Between a laser cutter's fume box and its round hose spigot, the duct must change from a rectangle to a circle. The wide end stands on a flange, 720 x 390 mm outside, with a 674 x 344 mm opening whose corners have a 37 mm radius. The narrow end meets a ring, 351 mm outside and 333 mm inside, on the same axis and 230 mm away. We want this transition as two equal pieces, 80 a year. It stands in a dry workshop, passes 5,000 m³/h of air with metal dust, and carries the end of a light hose.

A closed transition could not come off a press brake, so it is split at mid-height of its two sides. Each half is the same blank, and the second is turned half round.

At this number a forming tool does not pay. The half is laser-cut from 1.9 mm DC01 and bumped crease by crease: eight creases make nine flat facets. Three narrow ones turn each corner, one wide trapezium makes the top, and one more at each end makes half a side.

The wide end measures 690 x 360 mm, which leaves a few millimetres of flange inside and 15 mm outside for the weld. At the narrow end the two halves make sixteen flats that touch a 345 mm circle, so the sheet lands on the ring's 9 mm wide face. Over 230 mm the sides lean in by 37 degrees, while top and bottom stay almost level.

CAD program (FreeCAD, mm):

```python
"""Outlet half. A square-to-round, bumped on the brake in narrow facets."""

import math
import FreeCAD as App
import Part
from FreeCAD import Vector

SHEET = 1.9
OUTLET = (690, 360)
OUTLET_CORNER = 45
OUTLET_L = 230
OUTLET_FACETS = 16
COLLAR_D = 345


def outlet_creases():
    """The creases of the upper half of the square-to-round, each from the wide end to the round one."""
    step, creases = 2 * math.pi / OUTLET_FACETS, []
    for k in range(OUTLET_FACETS // 2):
        way = Vector(math.cos((k + 0.5) * step), 0, math.sin((k + 0.5) * step)) * (1 / math.cos(step / 2))
        corner = Vector(math.copysign(OUTLET[0] / 2 - OUTLET_CORNER, way.x), 0, OUTLET[1] / 2 - OUTLET_CORNER)
        creases.append((corner + way * OUTLET_CORNER, Vector(0, -OUTLET_L, 0) + way * (COLLAR_D / 2)))
    seams = [(Vector(s * OUTLET[0] / 2, 0, 0), Vector(s * COLLAR_D / 2, -OUTLET_L, 0)) for s in (1, -1)]
    return [seams[0], *creases, seams[1]]


creases = outlet_creases()
normals = [(b[0] - a[0]).cross(a[1] - a[0]).normalize() for a, b in zip(creases, creases[1:])]
normals = [n if n.dot(a[0]) > 0 else n * -1 for n, a in zip(normals, creases)]
edges, bends = [], []
for (wide, narrow), before, after in zip(creases, [normals[0], *normals], [*normals, normals[-1]]):
    inward, run = (before + after) * (-2 * SHEET / (1 + before.dot(after))), (narrow - wide) * (1 / OUTLET_L)
    rim = [inward + n * r for n in (before, after) for r in (2 * SHEET, SHEET)]
    wide, narrow = wide + run * max(p.y for p in rim), narrow + run * min(p.y for p in rim)  # neither end stands out of its plane
    edges += [(wide + p, narrow + p) for p in rim[::2]]
    if before != after:
        strip = Part.Face(Part.makePolygon([wide + rim[0], narrow + rim[0], narrow + rim[1], wide + rim[1], wide + rim[0]]))
        bends.append(strip.revolve(wide + inward, before.cross(after).normalize(), math.degrees(before.getAngle(after))))

facets = []
for (a, b), (c, d), normal in zip(edges[1::2], edges[2::2], normals):
    facets.append(Part.Face(Part.makePolygon([a, b, d, c, a])).extrude(normal * -SHEET))
half = facets[0].multiFuse(facets[1:] + bends).removeSplitter()

result = half
Part.show(result)
```
